The bin of a floor robot lifts straight out by hand, and must hold at least 200 ml and 50 g of dust. In mm, x forward and z up from the floor under the body's centre: its well is 128 wide from x −18 to 28.6, and 84 wide over a shelf at z 47.3 that runs back to x −84, with walls leaning in by 1° downward. Two posts at x 16 to 22, y ±39 end at z 16.5. Dusty air enters through a soft nozzle, x 14.8 to 21.4 and 52.4 wide, ending at z 20, with a 190 mm² bore. It leaves through a 48 mm felt disc to a fan inlet at (−55, 0), ringed by soft foam of 53 outside diameter from z 39.7 to 44.7, in a 55.4 shelf hole. A ring of 48.5 outside diameter, pressed in over the felt up to z 51.8, keeps it down. A cover at z 56.2 has hooks at x −46 that close at y ±42.4 under z 50.4. They stand in finger scoops, which widen the well to y ±62 from x −58 to −34, down to the shelf. 200,000 a year.

The well dictates an L: a deep part for the dust and a shallow one over the fan for the filter. With 0.5 mm of play all round and 1 mm walls it holds about 230 ml. It is PP, which can be rinsed and stands rough handling.

Both air joints seal sideways, so nothing pushes the bin up from its shelf and posts. A socket in the floor squeezes the soft nozzle by 0.25 mm all round. A sleeve under the filter slides over the foam and squeezes it by 1.1 mm, with a flared mouth to lead it on.

A riser with the nozzle's section carries the air up to z 38, so it doesn't slow down and drop its grit on the way. Dust below that height, some 100 ml, can't run back out. The filter lies in a collar on three crossed bars over a 43 mm opening. A small lug on each side takes the cover's hook.

The model, in build123d:

```python
"""Dust bin."""

import math
from functools import cache
from build123d import *

THIN = 1.2  # wall of the soft nozzle
DRAFT, FINE = 1, 0.6  # degrees, on walls and on bosses and bores
SIDES = (1, -1)  # left, right
LEDGE_Z = 56.5
WELL_FRONT = 28.6
WELL_STEP = -18
WELL_REAR = -84
WELL_W, WELL_R, SHELF_W, SHELF_R, SHELF_Z = 128, 8, 84, 16, 47.3  # its deep part and its shelf
SCOOP_X = -46
SLOT_X, SLOT_L, SLOT_END, SLOT_W = 16, 4.2, 3.2, 50  # slot and riser: 0.85 L/s rises through their 190 mm2 at 4.5 m/s
NOZZLE_TOP = 20
NOZZLE_SQUEEZE = 0.25
FAN_X = -55
BIN_WALL, BIN_GAP, BIN_Z, BIN_TOP_Z, RISER_Z = 1, 0.5, 16.5, 56.2, 38
LUG_Y = SHELF_W / 2 + 0.4
LUG_Z = 50.4
FILTER_D = 48
FILTER_OPEN = 43
FILTER_COLLAR_Z = 51.8
SEAL_D = 53
SEAL_SQUEEZE = 1.1
SLEEVE_D = 54.4
SLEEVE_Z = 40.3
CUT = Mode.SUBTRACT


def tan(degrees):
    return math.tan(math.radians(degrees))


def prism(sketch, z0, z1, taper=DRAFT):
    """The sketch, true to size at z0, drawn to z1 and narrowing that way by the taper."""
    solid = Solid.extrude(Pos(0, 0, z0) * sketch.face(), (0, 0, z1 - z0))
    if not taper:
        return solid
    walls = [face for face in solid.faces() if abs(face.normal_at().Z) < 0.5]
    return solid.draft(walls, Plane((0, 0, z0), z_dir=(0, 0, z1 - z0)), taper)


def outline(points, radius=0):
    with BuildSketch() as sketch:
        Polygon(*points, align=None)
        if radius:
            fillet(sketch.vertices(), radius)
    return sketch.sketch


def slab(x0, x1, y, width, z0, z1, radius=0, taper=DRAFT):
    """A block from x0 to x1, centred on y."""
    return prism(outline([(x0, y - width / 2), (x1, y - width / 2), (x1, y + width / 2), (x0, y + width / 2)], radius), z0, z1, taper)


def turned(profile, at=(0, 0), rounded=(), radius=1):
    """A profile of (r, z) revolved about an upright axis; the corners listed are rounded."""
    with BuildPart() as part:
        with BuildSketch(Plane.XZ) as sketch:
            Polygon(*profile, align=None)
            if rounded:
                fillet([sketch.vertices().sort_by_distance(profile[k])[0] for k in rounded], radius)
        revolve(axis=Axis.Z)
    return Pos(*at) * part.solid()


def post(at, d, tip, root, taper=FINE, lead=0):
    """A boss or core pin, d across at its tip and growing toward its root, where a lead-in may flare it."""
    r, way = d / 2 + abs(root - tip) * tan(taper), math.copysign(1, tip - root)
    foot = [(r + lead, root), (r, root + way * lead)] if lead else [(r, root)]
    return turned([(0, root), *foot, (d / 2, tip), (0, tip)], at)


def bore(at, d, mouth, end, lead=0):
    """A plain hole or seat."""
    return post(at, d, end, mouth, 0, lead)


def bin_well(grow, top, bottom):
    """The L-shaped hollow that the bin stands in; the bin itself when shrunk."""
    flare = (top - LEDGE_Z) * tan(DRAFT) + grow
    return [
        slab(WELL_STEP - flare, WELL_FRONT + flare, 0, WELL_W + 2 * flare, top, bottom, WELL_R + flare),
        slab(WELL_REAR - flare, 0, 0, SHELF_W + 2 * flare, top, SHELF_Z - (grow if grow >= 0 else grow + BIN_GAP), SHELF_R + flare),
    ]


def slot_plan(grow):
    half = SLOT_W / 2 + grow
    with BuildSketch() as plan:
        with BuildLine():
            Polyline((SLOT_X + SLOT_END + grow, half), (SLOT_X - grow, half), (SLOT_X - grow, -half), (SLOT_X + SLOT_END + grow, -half))
            ThreePointArc((SLOT_X + SLOT_END + grow, -half), (SLOT_X + SLOT_L + grow, 0), (SLOT_X + SLOT_END + grow, half))
        make_face()
        fillet(plan.vertices(), 1.2 + grow)
    return plan.sketch


FILTER_Z = SHELF_Z + BIN_WALL
CLASPS = [Pos(SCOOP_X, 0) * Rot(0, 0, s * 90) for s in SIDES]


def bin_body(inset):
    return bin_well(-BIN_GAP - inset, BIN_TOP_Z, BIN_Z + inset)


def riser(grow):
    """The socket for the nozzle, and the tube over it that keeps the dust in."""
    roof = NOZZLE_TOP + 0.3
    return [prism(slot_plan(THIN - NOZZLE_SQUEEZE + grow), roof + grow, BIN_Z, -FINE), prism(slot_plan(grow), RISER_Z, roof, -FINE)]


@cache
def make_bin():
    filter_at, grip_d = (FAN_X, 0), SEAL_D - 2 * SEAL_SQUEEZE
    with BuildPart() as room:
        add(bin_body(BIN_WALL))
        add(riser(BIN_WALL), mode=CUT)
        add(post(filter_at, FILTER_D + 3, FILTER_COLLAR_Z, FILTER_Z), mode=CUT)
    with BuildPart() as dust_bin:
        add(bin_body(0))
        add(room.part, mode=CUT)
        add([*riser(0), prism(slot_plan(THIN + 0.3), BIN_Z, BIN_Z + 0.6, 40)], mode=CUT)
        add([place * slab(LUG_Y - 1.5, LUG_Y + 0.05, 0, 3, BIN_TOP_Z, LUG_Z, taper=FINE) for place in CLASPS])
        add(post(filter_at, SLEEVE_D, SLEEVE_Z, SHELF_Z))
        add(post(filter_at, grip_d - 0.1, SHELF_Z, SLEEVE_Z, lead=SEAL_SQUEEZE + 0.15), mode=CUT)
        add(post(filter_at, FILTER_D + 0.4, FILTER_Z, FILTER_COLLAR_Z), mode=CUT)
        add(bore(filter_at, FILTER_OPEN, FILTER_Z, SHELF_Z), mode=CUT)
        add([Pos(*filter_at) * Rot(0, 0, a) * slab(-FILTER_OPEN / 2 - 1, FILTER_OPEN / 2 + 1, 0, BIN_WALL, SHELF_Z, FILTER_Z, taper=0) for a in (0, 60, 120)])
    return dust_bin.part


result = make_bin()
```
